Two motors at the back of a robot's forearm each drive a toothed belt. Each needs a mount that can be shifted to fit and tension the belt, then clamped.

From the motor's nominal axis, with x along the shift:
- Motor: flange 126 mm square and 12 thick, pilot 110 × 4, four clearance holes for M8 × 20 screws on a 130 circle, at 45° to x.
- Below: a flat plate with four M8 fixing points at (±42, ±71). Their screws come from the motor's side, with 15 mm washers.
- The plate is 160 mm wide. A step stands 71 mm away on one side, and screw heads 79 mm away on the other.
- Shift: 4 mm either way.
- The belt pulls up to 680 N.
- 3,000 a year.

This is a flat plate with holes, so it is laser-cut from 8 mm S235; only the four M8 threads for the motor are added afterwards. In steel, 8 mm leaves the motor's M8 screws enough thread, which aluminium would not offer as safely.

Each of the motor's four screws gets a 1.6 mm washer under its head. Without it they end level with the plate's underside, as 20 - 12 = 8 mm, and a screw that is 0.4 mm too long, as its tolerance allows, holds the slide off the plate below. With it even that screw's tip stays 1.2 mm inside. The washers are 15 mm wide, like those at the slots, because the motor's body stands only 65 - 57 = 8 mm from the screws' axes. Of the 6.4 mm of thread that is left, some 5 mm bear fully. At 17 mm² for each mm they strip at 5 × 17 × 0.6 × 360 MPa = 18 kN, and the screws are tightened to 14 kN.

The plate is 126 × 160 mm. Shifted by 4 mm it reaches 67 mm from the axis, clear of the step at 71. A 111 mm hole passes the motor's pilot with play, because the belt sets the position here.

Four slots, 9 mm wide and 8 mm longer than a round hole, give the shift. At 71 mm from the middle their washers lie just beside the motor's flange, so the screws can be loosened with the motor in place. Clamped at 14 kN each, they hold 4 × 14 × 0.15 = 8.4 kN by friction, far above the belt's pull.

CAD program (CadQuery, mm):

```python
"""Motor slide."""

import cadquery as cq

CLEAR = {3: 3.4, 4: 4.5, 5: 5.5, 6: 6.6, 8: 9, 10: 11, 12: 13.5, 16: 17.5}
MOTOR_PILOT = 110
MOTOR_CIRCLE = 130
MOTOR_M = 8
CASE_WIDTH = 160
SLIDE = (126, CASE_WIDTH, 12)
SLIDE_THICK = 8
SLIDE_TRAVEL = 4
SLIDE_SCREWS = (84, 142)

width, height, corner = SLIDE

slide = (
    cq.Workplane("XY")
    .box(width, height, SLIDE_THICK, centered=(True, True, False))
    .edges("|Z")
    .fillet(corner)
    .faces(">Z")
    .workplane(origin=(0, 0, SLIDE_THICK))
    .hole(MOTOR_PILOT + 1)
)

slide = (
    slide.faces(">Z")
    .workplane(origin=(0, 0, SLIDE_THICK))
    .rarray(*SLIDE_SCREWS, 2, 2)
    .slot2D(2 * SLIDE_TRAVEL + CLEAR[8], CLEAR[8])
    .cutThruAll()
)

# The motor's M8 x 20 screws have 1.6 mm washers, which keep their tips inside the plate
# Threads at the major diameter
slide = (
    slide.faces(">Z")
    .workplane(origin=(0, 0, SLIDE_THICK))
    .polarArray(MOTOR_CIRCLE / 2, 45, 360, 4)
    .hole(MOTOR_M)
)

result = slide
```
